- Passes torque from a gearbox to a brush roller that the user tilts out by 9 degrees to clean.
- Distances run along the axis from the outer face of the gearbox's ball bearing. Its inner ring is 10.6 mm across outside; the fixed outer ring starts at 11 mm.
- The gear's shaft end is a hexagon, 6.5 mm across flats at the bearing and narrowing by 0.7 degrees a side to 6.24 mm at its end, reaching to 10.2 mm, with a 2.3 mm pilot hole in its end for a 2.9 x 9.5 mm tapping screw.
- The gearbox wall surrounds the axis with a 12 mm hole up to 1.5 mm.
- The roller's socket is 11.8 mm square at its floor, 12.9 mm out, and widens by 1 degree a side to its mouth at 4.1 mm. A recess in its floor clears the screw's head.
- 1,150 rpm, 0.04 N m, up to 0.15 N m in a jam.
- Dust and hair, no grease. One per robot, 60,000 a year.

The dog rubs in a dry plastic socket, so I use acetal, which slides well and wears slowly.

Outside it is an 11 mm square, 10.2 mm long, with about 0.6 mm of play a side in the socket. It narrows by 1 degree toward its tip and has a 0.7 mm chamfer there. Both give the roller room to tilt and help it find its way back in. About 8 mm of it lies in the socket. A jam of 0.15 N m presses each of four faces with roughly 10 N.

Inside, a hexagon hole takes the shaft's whole length, so the torque does not rest on the screw. The screw passes a 1.8 mm end wall and only holds the dog on.

The neck is round, 10.4 mm across. It passes the 12 mm hole freely and bears on the bearing's inner ring without touching the outer one. The square starts 0.4 mm beyond the gearbox wall.

The model, in CadQuery:

```python
"""Drive dog."""

import math
import cadquery as cq

DRAFT = 0.7
CLEAR = 3.2
CASE_H = 20.2
OUTPUT_L = 20
HEX = 6.5
OUTPUT_Z = 15.4
BEARING = (8, 16, 5)  # 688
DOG = 11
DOG_Z = (-5.2, -15.4)
DOG_LEAD = 0.8
PLATE_SHAFT_Z = 6.5

ROLLER_BEARING_Z = PLATE_SHAFT_Z - (CASE_H - OUTPUT_Z)
HEX_TIP = PLATE_SHAFT_Z - OUTPUT_L


def hexagon(flats, z):
    return (
        cq.Workplane("XY", origin=(0, 0, z))
        .transformed(rotate=(0, 0, 30))
        .polygon(6, 2 * flats / math.sqrt(3))
    )


def make_drive_dog():
    """A square and its neck, on the whole length of the gear shaft's hexagon. The bearing's outer face is at z = -3.3, and the dog reaches from it toward -z."""
    (root, tip), face = DOG_Z, ROLLER_BEARING_Z - BEARING[2]
    square = cq.Sketch().rect(DOG, DOG).vertices().fillet(1)
    neck = cq.Workplane("XY", origin=(0, 0, root)).circle(10.4 / 2).extrude(face - root)
    socket = hexagon(HEX + 0.1, face).extrude(HEX_TIP - 0.1 - face, taper=DRAFT)
    return (
        cq.Workplane("XY", origin=(0, 0, root))
        .placeSketch(square)
        .extrude(tip - root, taper=1)
        .union(neck)
        .faces("<Z")
        .edges()
        .chamfer(DOG_LEAD - 0.1)
        .cut(socket)
        .faces("<Z")
        .workplane(origin=(0, 0, tip))
        .hole(CLEAR)
    )


result = make_drive_dog()
```
